- This part fixes a small linear actuator to its bracket and carries the rod's front bearing. Positions are from the mounting shoulder.
- Bracket: 12.2 mm hole in 1 to 8 mm plate with an M12 x 1 nut at 5 N m, or a tapped M12 x 1 hole; 12.5 mm of length ahead of the shoulder. Alternatively a clamp grips 25.1 mm (0/-0.05) over the 18 mm behind it.
- Chassis: 22.87 mm across, entering 14 mm from the rear, its end face 4 mm behind the shoulder, with three M2 threads on a 19.5 mm circle.
- Bearing bush: 8 x 9 x 5 mm, from 7 to 12 mm ahead. The 7.98 mm rod may touch nothing else.
- A 10.6 mm flange on the rod strikes 4 mm behind the shoulder to end the travel.
- Loads: 21 N across the bush, 15 N along the rod.
- 200 a year, indoors, dry.

Bracket, bearing and chassis must share one axis, so this is a single turned piece in 303. Thread and bush seat are cut in one chucking.

- The cup is 22.9 mm, 0.03 mm over the chassis, and leaves a 1.1 mm wall under the clamp. Its floor seats the chassis and stops the flange.
- The nose is bored 8.2 mm, clear of the rod. Only its end opens to a 9 mm H7 seat for the bush.
- A relief 2 mm wide and 10.6 mm across lets a nut or tapped bracket reach the shoulder.
- At 5 N m the nut pulls with about 2,100 N. The thinnest wall, between thread root and bush seat, has 27.5 mm², so it sees 76 MPa.
- The bracket bears where the M2 screws sit, so their heads are sunk in 2.3 mm counterbores, with 1.7 mm of floor left under them.

The part in build123d (millimetres):

```python
"""Front collar.

It is drawn from its rear rim, with X forward along the rod: the mounting shoulder is at X = 18.
LENGTH and the values named _X count from the actuator's rear face instead.
"""

from math import cos, radians, sin
from build123d import *

M12_FINE = (12, 1, 11)
M2_CLEAR = 2.2
EDGE = 0.3  # broken edges and lead-ins
LENGTH = 119
CUP_D = 22.9
COLLAR_D, COLLAR_L = 25.1, 18  # clamping face, 0/-0.05
NOSE_L, NOSE_CHAMFER = 12.5, 0.7  # M12 x 1 mounting thread; its nut is tightened to 5 N m; at 15 the wall round the bush would see about 230 MPa and could yield
NOSE_RELIEF, NOSE_RELIEF_D = 2, 10.6  # lets the nut or a tapped bracket run up to the shoulder
NOSE_BORE = 8.2
CUP_DEPTH = 14  # the collar takes the chassis this deep; its floor is the front stop
SHOULDER_X = LENGTH - NOSE_L
COLLAR_X = SHOULDER_X - COLLAR_L
END_CIRCLE = 19.5  # three M2 screws into the chassis, evenly spaced, one toward +Z
END_SCREWS = [(END_CIRCLE / 2 * sin(radians(a)), END_CIRCLE / 2 * cos(radians(a))) for a in (0, 120, 240)]
HEAD_BORE_D, HEAD_BORE = 4.2, 2.3
BUSH_SEAT = 9
BUSH_L = 5
BUSH_SUNK = 0.5
BUSH_X = LENGTH - BUSH_SUNK - BUSH_L


def half_section(*points):
    """The outline of a turned piece, from (x, diameter) pairs."""
    with BuildSketch() as sketch:
        Polygon(*[(x, d / 2) for x, d in points], align=None)
    return sketch.sketch


def facing(axis, at):
    """A sketch plane that looks out along +X or -X; its own x and y are the actuator's Y (or -Y) and Z."""
    return Plane((at, 0, 0), x_dir=(0, axis, 0), z_dir=(axis, 0, 0))


end, seat, thread = COLLAR_L + NOSE_L, BUSH_X - COLLAR_X, M12_FINE[0]
with BuildPart() as collar:
    revolve(half_section((0, CUP_D + 2 * EDGE), (0, COLLAR_D), (COLLAR_L - EDGE, COLLAR_D), (COLLAR_L, COLLAR_D - 2 * EDGE),
                         (COLLAR_L, NOSE_RELIEF_D), (COLLAR_L + NOSE_RELIEF, NOSE_RELIEF_D), (COLLAR_L + NOSE_RELIEF, thread),
                         (end - NOSE_CHAMFER, thread), (end, thread - 2 * NOSE_CHAMFER), (end, BUSH_SEAT + 2 * EDGE),
                         (end - EDGE, BUSH_SEAT), (seat, BUSH_SEAT), (seat, NOSE_BORE), (CUP_DEPTH + EDGE, NOSE_BORE),
                         (CUP_DEPTH, NOSE_BORE + 2 * EDGE), (CUP_DEPTH, CUP_D), (EDGE, CUP_D)), Axis.X)
    with Locations(facing(1, COLLAR_L)), Locations(*END_SCREWS):
        CounterBoreHole(M2_CLEAR / 2, HEAD_BORE_D / 2, HEAD_BORE)

result = collar.part
```
